A tray with a wire feeder, about 40 kg in all, tilts by hand between 12° and 34° above level, and this upright on one side of it carries half that weight and lets the tray be clamped at any angle. From the tray's pivot axis, x runs forward and z up: the shelf's top is at z = −36 and has M6 nuts at x = 189, 419 and 609, 30 mm inward from the tray's side face, against which the upright stands. The pivot turns on a spacer 12 mm in diameter and 5 mm long, the clamping lever's 8 mm stud rides at a radius of 645 mm under a 24 mm washer, a tie bar with an M8 thread comes across at a radius of 637 mm and 8° up, and we make 200 a year.

The upright is 4.76 mm S235, laser-cut and bent once. That thickness leaves 0.24 mm beside the 5 mm spacer, but only in bare sheet of nominal thickness. Paint on both faces takes up to 0.2 mm and the sheet may run 0.2 mm thick, and then the pivot screw clamps the upright and the tray binds. So a shim washer, 6 x 12 x 0.5 mm, must go on the screw beside the spacer: it makes the gap 0.74 mm, and 0.34 mm at worst, so that the screw clamps the spacer and the tray still turns.

An arc slot, 14 mm wide, is struck about the pivot at 645 mm. Its ends stop the stud at exactly 12° and 34°, so no separate stops are needed. The washer covers the slot's width with 5 mm on either side.

The rim runs from 605 to 665 mm radius and leaves 13 mm outside the slot and 33 mm inside. Behind it a large window saves weight and lets a key reach the foot's screws.

The foot turns inward, 44 mm past the face, with three 7.5 mm holes for the M6 screws. A 12.3 mm hole takes the spacer and a 9 mm hole the tie bar's screw.

The part in FreeCAD (millimetres):

```python
"""Far cradle plate. z = 0 is the shelf's top, the tray's pivot is at x = 281, z = 36, and the tray's side face at y = 238. The two sides are mirror images. The slot is struck about the tray's pivot, and its ends stop the clamping lever's stud."""

import math
import FreeCAD as App
import Part
from FreeCAD import Vector

Y = Vector(0, 1, 0)
CLEAR = {3: 3.4, 4: 4.5, 5: 5.5, 6: 6.6, 8: 9, 10: 11, 12: 13.5}
STOUT = 4.76
CRADLE_Y = 238
TRAY_RANGE = (12, 34)
TRAY_PIVOT = (281, 36)
CRADLE_X0, CRADLE_FOOT, CRADLE_BOLTS = 250, 44, (470, 700, 890)
ARC_R, SLOT_R, SLOT_W, WINDOW_R = 665, 645, 14, 605  # all struck about the pivot, so that the tray can swing
TIE_ANGLE = 8
PIVOT_BUSH = (12, 5)


def sin(degrees):
    return math.sin(math.radians(degrees))


def cos(degrees):
    return math.cos(math.radians(degrees))


def at(x, z):
    """A point on the tray's side face."""
    return Vector(x, CRADLE_Y, z)


def polyline(*points):
    return Part.makePolygon(list(points)).Edges


def arc(a, b, c):
    return Part.Arc(a, b, c).toShape()


def along_y(edges, depth):
    """Extrudes an outline drawn on the tray's side face."""
    return Part.Face(Part.Wire(edges)).extrude(Y * depth)


CRADLE_SCREWS = [(x, CRADLE_Y - CRADLE_FOOT + 14) for x in CRADLE_BOLTS]


def on_arc(r, angle):
    return at(TRAY_PIVOT[0] + r * cos(angle), TRAY_PIVOT[1] + r * sin(angle))


def arc_about_pivot(r, start, end):
    return arc(on_arc(r, start), on_arc(r, (start + end) / 2), on_arc(r, end))


TIE_AT = on_arc(SLOT_R - 8, TIE_ANGLE)

t, low = STOUT, 2 * STOUT
foot_angle, top_angle = math.degrees(math.asin((low - TRAY_PIVOT[1]) / ARC_R)), TRAY_RANGE[1] + 1.5
play = math.degrees((SLOT_W - 8) / 2 / SLOT_R)

face = along_y(
    polyline(at(300, 58), at(CRADLE_X0 + 14, 54), at(CRADLE_X0, 30), at(CRADLE_X0, low), on_arc(ARC_R, foot_angle))
    + [arc_about_pivot(ARC_R, foot_angle, top_angle)]
    + polyline(on_arc(ARC_R, top_angle), at(775, 416), at(750, 304))
    + [arc(at(750, 304), at(570, 112), at(300, 58))],
    t,
)

window = along_y(
    polyline(at(560, 62), on_arc(WINDOW_R, 2.5))
    + [arc_about_pivot(WINDOW_R, 2.5, 27), arc(on_arc(WINDOW_R, 27), at(710, 158), at(560, 62))],
    t,
)

start, end = TRAY_RANGE[0] + play, TRAY_RANGE[1] - play
inner, outer = SLOT_R - SLOT_W / 2, SLOT_R + SLOT_W / 2
start_tip = on_arc(SLOT_R, start) + Vector(sin(start), 0, -cos(start)) * (SLOT_W / 2)
end_tip = on_arc(SLOT_R, end) + Vector(-sin(end), 0, cos(end)) * (SLOT_W / 2)
slot = along_y(
    [
        arc_about_pivot(outer, start, end),
        arc(on_arc(outer, end), end_tip, on_arc(inner, end)),
        arc_about_pivot(inner, end, start),
        arc(on_arc(inner, start), start_tip, on_arc(outer, start)),
    ],
    t,
)

pivot_hole = Part.makeCylinder((PIVOT_BUSH[0] + 0.3) / 2, t, at(*TRAY_PIVOT), Y)
tie_hole = Part.makeCylinder(CLEAR[8] / 2, t, TIE_AT, Y)
face = face.cut([window, slot, pivot_hole, tie_hole])


def section(y, z):
    return Vector(CRADLE_X0, y, z)


# The foot, bent at an inside radius of one thickness
bend_y = CRADLE_Y - t
foot_wire = Part.Wire(
    polyline(
        section(bend_y, 0),
        section(CRADLE_Y - CRADLE_FOOT, 0),
        section(CRADLE_Y - CRADLE_FOOT, t),
        section(bend_y, t),
    )
    + [arc(section(bend_y, t), section(bend_y + t * cos(45), low - t * sin(45)), section(CRADLE_Y, low))]
    + polyline(
        section(CRADLE_Y, low),
        section(CRADLE_Y, low + 4),
        section(CRADLE_Y + t, low + 4),
        section(CRADLE_Y + t, low),
    )
    + [arc(section(CRADLE_Y + t, low), section(bend_y + 2 * t * cos(45), low - 2 * t * sin(45)), section(bend_y, 0))]
)
foot = Part.Face(foot_wire).extrude(Vector(on_arc(ARC_R, foot_angle).x - 2 - CRADLE_X0, 0, 0))

plate = face.fuse(foot).removeSplitter()
plate = plate.cut([Part.makeCylinder(7.5 / 2, t, Vector(x, y, 0)) for x, y in CRADLE_SCREWS])

result = plate
Part.show(result)
```
